Once the lens unit has been lowered into a toy quadcopter's camera housing, the front part of the housing is still open on top and needs closing against dust and stray light. Taking the middle of the housing's front top edge as datum, the opening's rim is 22 mm wide and runs 9.4 mm back to the battery bay, the side walls are 1 mm and the front wall 1.4 mm thick, and the aircraft's belly lies 1.2 mm above the rear corners, while the front half juts out from under it. A slot in the front wall, 8.2 mm wide at the top and 8.1 mm wide 1.6 mm further down, runs up to the rim, above a round lens hood of 15.6 mm whose axis is 8.4 mm below it; one is needed for each of 100,000 craft a year, and it is never opened again.

Only 1.2 mm is free under the belly, so the lid is a flat ABS moulding 1 mm thick, which leaves 0.2 mm. It covers the full 22 mm width and stops 0.2 mm short of the bay at 9.2 mm long.

As it stays shut for good, it is cemented and needs no screws or snaps. Two lips, 1 mm thick and 2 mm deep, fit just inside the side walls; they centre the lid while the cement sets and add area for it.

The slot in the front wall would leave a gap above the lens hood. A tongue at the lid's front edge fills it, with its underside hollowed to the hood's round. With its lower corners 8.1 mm apart, where the slot is 8.1 mm wide too, the tongue would have no play and could jam before the lid lies flat. It is therefore 0.2 mm narrower, 7.9 mm at these corners, which leaves about 0.1 mm a side for the cement to fill. Lips and tongue all point down, so the piece comes out of a simple two-part mould.

The model, in CadQuery:

```python
"""Camera lid."""

import math
import cadquery as cq

WALL = 1.0
PIN_DRAFT = 0.6  # on bosses, ribs and bores
PLAY = 0.2  # between moulded pieces that slip together
BELLY_Z = 28
BAY_FRONT = 26.8
CAMERA_W = 22
CAMERA_TOP = BELLY_Z - WALL - PLAY
CAMERA_FRONT = 36.2
LENS_Z = 18.4
HOOD_D = 15.6
LENS_D = 7.6
LENS_SLOT_W = LENS_D + 0.3


def slope(degrees):
    return math.tan(math.radians(degrees))


def rib(at, length, width, tip, root, draft=PIN_DRAFT):
    """A rib or a rectangular core along Z, length (X) by width (Y) at its tip and larger toward its root."""
    grow = 2 * abs(root - tip) * slope(draft)
    return (
        cq.Workplane("XY", origin=(*at, tip))
        .rect(length, width)
        .workplane(offset=root - tip)
        .rect(length + grow, width + grow)
        .loft(ruled=True)
    )


length = CAMERA_FRONT - BAY_FRONT - 0.2
lid = (
    cq.Workplane("XY", origin=(0, -length / 2, 0))
    .rect(CAMERA_W, length)
    .extrude(WALL)
    .edges("|Z")
    .fillet(1.2)
)
for side in (-1, 1):  # lips inside the walls
    lid = lid.union(rib((side * (CAMERA_W / 2 - 1.5 * WALL - PLAY / 2), -length / 2 - 0.5), WALL, length - 2.8, -2, 0))
hood = cq.Workplane("XZ", origin=(0, -3, LENS_Z - CAMERA_TOP)).circle(HOOD_D / 2 + 0.1).extrude(-4)
lid = lid.union(rib((0, -0.65), LENS_SLOT_W, 1.2, -2, 0.5).cut(hood))  # a tongue shuts the slot over the lens hood, about 0.1 clear a side

result = lid
```
